A derailleur's chain cage turns through 170° under a spring. This shaft is fixed to the cage's outer plate and runs in a bush in the derailleur's body.

Distances are outward from the plate's outer face.

- The plate is 1.5 mm thick. A pulley and the chain run close behind it, across the shaft's axis, so nothing may stand out there.
- The bush has a 7.1 mm bore and reaches from 5.0 to 33.2. Allow about 0.1 mm of end play at each end.
- The spring coil round the shaft closes to 13 mm inside when fully wound. It pushes cage and body apart with 17 N.
- A cap leaves room up to 35.7. The shaft is secured there from the side, after the spring is wound.
- The chain snatches with 20 N at a pulley 79 mm from the axis, 6 mm behind the plate's outer face. At the end of the swing a stop 11.2 mm from the axis takes this, so the shaft must hold up to 160 N, about 5 mm outside the plate.
- Greased, outdoors; 500,000 a year.

The chain decides how this shaft is fixed. A nut or rivet head behind the plate would foul the pulley, so a 6 mm neck passes through the plate and is riveted into a countersink 0.8 mm deep. It ends flush.

On the other side a 10.5 mm collar, 4.9 mm long, seats the plate squarely and carries the bush's foot. It stays well inside the spring's 13 mm. The 7 mm journal follows, with a 6 mm groove at 33.3 for a standard E-ring, pushed on from the side. The shaft ends at 35.25, under the cap.

Strength is no issue: 160 N at 5 mm bends the neck with 0.8 N m, about 38 MPa. Wobble matters more. Over the bush's 28.2 mm, 0.1 mm of play lets the far pulley move 0.3 mm sideways.

Riveting asks for soft steel, so the shaft is cold-headed from C10C, its groove rolled, and zinc plated.

CAD program (CadQuery, mm):

```python
"""Cage shaft. Z runs outward and the plate's outer face lies at -1.5, so add 1.5 to z for the distance from that face."""

import cadquery as cq

SHAFT_D = 7
COLLAR_D = 10.5
END_PLAY = 0.1
CLIP_GROOVE = 6
CLIP_T = 0.7
CLIP_LAND = 1.2
CAGE_NECK = 6
BUSH_RIM = 0.7
BUSH_FOOT = 3.5
FLOOR = 31
CAGE_FACE = -1.5
PLATE_T = 1.5
SINK = 0.8
SIDE = "XZ"
CLIP_Z = FLOOR + BUSH_RIM + END_PLAY


def turned(profile):
    """A round body from its (radius, z) corners."""
    return cq.Workplane(SIDE).polyline(profile).close().revolve(360, (0, 0, 0), (0, 1, 0))


def shaft_body(seat):
    """Collar, journal and E-ring groove, from the face that the collar sits on."""
    r, collar, groove_end = SHAFT_D / 2, BUSH_FOOT - END_PLAY, CLIP_Z + CLIP_T + 0.05
    body = turned([(0, seat), (COLLAR_D / 2, seat), (COLLAR_D / 2, collar), (r, collar), (r, CLIP_Z), (CLIP_GROOVE / 2, CLIP_Z),
                   (CLIP_GROOVE / 2, groove_end), (r, groove_end), (r, groove_end + CLIP_LAND), (0, groove_end + CLIP_LAND)])
    body = body.faces(">Z").edges().fillet(0.3)
    return body.edges(cq.selectors.RadiusNthSelector(-1)).edges(">Z").fillet(0.3)


def sunk_tail(d):
    """A neck through the outer plate, riveted flush so that the chain passes it."""
    return turned([(0, 0), (d / 2, 0), (d / 2, SINK - PLATE_T), (d / 2 + SINK, -PLATE_T), (0, -PLATE_T)])


shaft = shaft_body(CAGE_FACE).union(sunk_tail(CAGE_NECK).translate((0, 0, CAGE_FACE)))

result = shaft
```
